- Joins a gear rack, an air cylinder's rod block and a linear guide's runner, so that they move 53 mm together.
- Datum: centre of the runner's top face; x across, y along the travel, z up, in mm.
- Runner: 27 wide, 45 long, with M3 threads 3.5 deep at (±10, ±10).
- Rack: its top at z = 20, its back at x = -31.5, held by M5 screws from below at x = -38.5, y = -5.5 and 10.5. These go on into the rod block.
- Rod block: 30 x 30, underside at z = 28. The rod's axis is at x = -29, z = 56 and pushes with 240 N.
- Two adjustable M10 stop screws end the travel; they hit this part at x = 7, z = 12, from front and rear.
- Five a year.

Rack and rod block sit beside the runner, one under the other, with 8 mm between them. So the slide is a block on the runner with an 8 mm ledge reaching out over the rack. I mill it from C45 in two set-ups: the stop screws strike its end faces at every change, and steel keeps them flat.

The step behind the ledge bears on the rack's back and takes the force that pushes the teeth apart. Two 5.5 mm holes let the M5 screws clamp rack, ledge and rod block in one stack.

Four M3 screws hold it to the runner, sunk 11 mm so that 20 mm screws reach 3 mm into the short threads. At a stop, 240 N acts 44 mm above the stop screw; that is 10.6 N m, or 265 N on each screw of a pair 20 mm apart. The block is 36 mm long, 64 mm wide and 28 mm high.

The part in CadQuery (millimetres):

```python
"""Rack slide. The brief's datum, the centre of the runner's top face, lies at (101, -308.5, 338) here; the axes point the same way."""

import cadquery as cq

CLEAR = {2.5: 2.7, 3: 3.4, 4: 4.5, 5: 5.5, 6: 6.6, 8: 9, 10: 11}
COUNTERBORE = {3: 6, 4: 8, 5: 9.5, 6: 11}


def pair(half, middle=0):
    return middle - half, middle + half


PLATE_T = 12
SHELF_UNDER = 313
SHELF_TOP = SHELF_UNDER + PLATE_T
DISC_TOP = 358
RACK_BACK = 69.5
RACK_SCREW_X = 62.5
GUIDE_RAIL_X = 101
RUNNER_H = 13
RUNNER_MID = -308.5
RUNNER_PITCH = 20
RUNNER_Y, RACK_SLIDE_L, RACK_SLIDE_TOP = -306, 36, 366
RACK_SCREW_Y = pair(8, RUNNER_Y)

under = SHELF_TOP + RUNNER_H
slide = (
    cq.Workplane("XZ", origin=(0, RUNNER_Y, 0))
    .polyline([
        (RACK_BACK, under),
        (118, under),
        (118, RACK_SLIDE_TOP),
        (54, RACK_SLIDE_TOP),
        (54, DISC_TOP),
        (RACK_BACK, DISC_TOP),
    ])
    .close()
    .extrude(RACK_SLIDE_L / 2, both=True)
    .faces(">Z")
    .workplane(origin=(GUIDE_RAIL_X, RUNNER_MID, RACK_SLIDE_TOP))
    .rarray(RUNNER_PITCH, RUNNER_PITCH, 2, 2)
    .cboreHole(CLEAR[3], COUNTERBORE[3], 11)
    .faces(">Z")
    .workplane(origin=(0, 0, RACK_SLIDE_TOP))
    .pushPoints([(RACK_SCREW_X, y) for y in RACK_SCREW_Y])
    .hole(CLEAR[5])
)

result = slide
```
